A sprung block in an oven door slides on two pins and carries a heavy glass pane. The pins guide the block, hold its weight and stop its travel.

Datum: face of the bar that the pins are fixed in, heights measured outward (mm).

- Bar: 9.5 thick, with M6 threads right through, 44 apart.
- Block: brass, 20 deep, with a 10.2 hole for one pin and a 10.2 wide slot for the other. It moves between the bar and a point 4.5 away from it.
- A spring pushes the block outward with 160 N at its outer stop, shared by two pins.
- The pane hangs 180 N on the block, across the pins, 39.5 above the bar.
- The pins are fitted from outside through an opening 62 × 18, centred on the pair.
- Warm and dry; no lubrication in service.
- 1,200 a year.

Each pin carries half the weight at 39.5 mm, a moment of 90 × 39.5 = 3.6 N·m. The shoulder hardly notices it. The weak section is the relief above the thread, 4.6 mm across. If the screw's tension didn't help at all, that section would see about 370 MPa. Common 304 would yield, so the pin is 420 bar, bought quenched and tempered. It also slides well in a softer block.

Guide, thread and stop are one turned piece. The shoulder is 9.92 mm in diameter, which leaves 0.28 mm of play in the hole. It is 24.5 mm long: the block's 20 plus the travel of 4.5. The travel is thus set on the lathe and not by the fitter, because the shoulder seats on the bar.

The head, 13 mm across and 3 high, stops the block and passes the opening. A 5 mm hexagon socket drives it. The thread and its relief are 9 mm long together and end inside the bar.

The part in build123d (millimetres):

```python
"""Guide pin. A shoulder screw; its head stops the sliding block, here called the yoke."""

from build123d import *

LEAD_IN = 0.3  # chamfer on the shoulder's edge at the bar
FLOAT = 4.5
YOKE_D = 20
GUIDE_D = 10
GUIDE_M = 6
GUIDE_THREAD = 9
GUIDE_HEAD = (13, 3)
GUIDE_KEY = (5, 3)
DOWN = (Align.CENTER, Align.CENTER, Align.MAX)
CUT = Mode.SUBTRACT


def outline(corners, plane=Plane.XY):
    """A sketch through corners (u, v) or (u, v, radius)."""
    with BuildSketch() as shape:
        Polygon(*[c[:2] for c in corners], align=None)
        for u, v, radius in (c for c in corners if len(c) == 3):
            fillet(shape.vertices().sort_by_distance((u, v, 0))[0], radius)
    return plane * shape.sketch


def turned(profile, plane=Plane.XZ, mode=Mode.ADD):
    """Adds or cuts a profile (r, h), revolved about the plane's second axis."""
    revolve(outline(profile, plane), Axis(plane.origin, plane.y_dir), mode=mode)


def hexagon(flats, start, end, plane=Plane.XY, mode=Mode.ADD):
    with BuildSketch(plane.offset(start)) as shape:
        RegularPolygon(flats / 2, 6, major_radius=False)
    extrude(shape.sketch, amount=end - start, mode=mode)


def drill(places, d, depth=None):
    """Cuts holes along each place's z: through, or down to depth."""
    with Locations(*places):
        Cylinder(d / 2, depth or 200, align=DOWN if depth else Align.CENTER, mode=CUT)


def blind(places, d, depth):
    """Cuts holes that end in the drill's point."""
    drill(places, d, depth)
    with Locations(*places), Locations((0, 0, -depth)):
        Cone(0, d / 2, 0.3 * d, align=DOWN, mode=CUT)


def key_socket(flats, depth, top):
    """Cuts a broached hexagon, with room for the chips under it."""
    blind([(0, 0, top)], flats + 0.1, depth + 0.8)
    hexagon(flats, top - depth, top, mode=CUT)


r, crest, root, tip = GUIDE_D / 2 - 0.04, GUIDE_M / 2, GUIDE_M / 2 - 0.7, -GUIDE_THREAD
rim, head = GUIDE_HEAD[0] / 2, FLOAT + YOKE_D
top = head + GUIDE_HEAD[1]
with BuildPart() as pin:
    turned([(0, tip), (root, tip), (crest, tip + 0.7), (crest, -2), (root, -2), (root, 0), (r - LEAD_IN, 0), (r, LEAD_IN), (r, head), (rim, head), (rim, top, 0.8), (0, top)])
    key_socket(*GUIDE_KEY, top)

result = pin.part
```
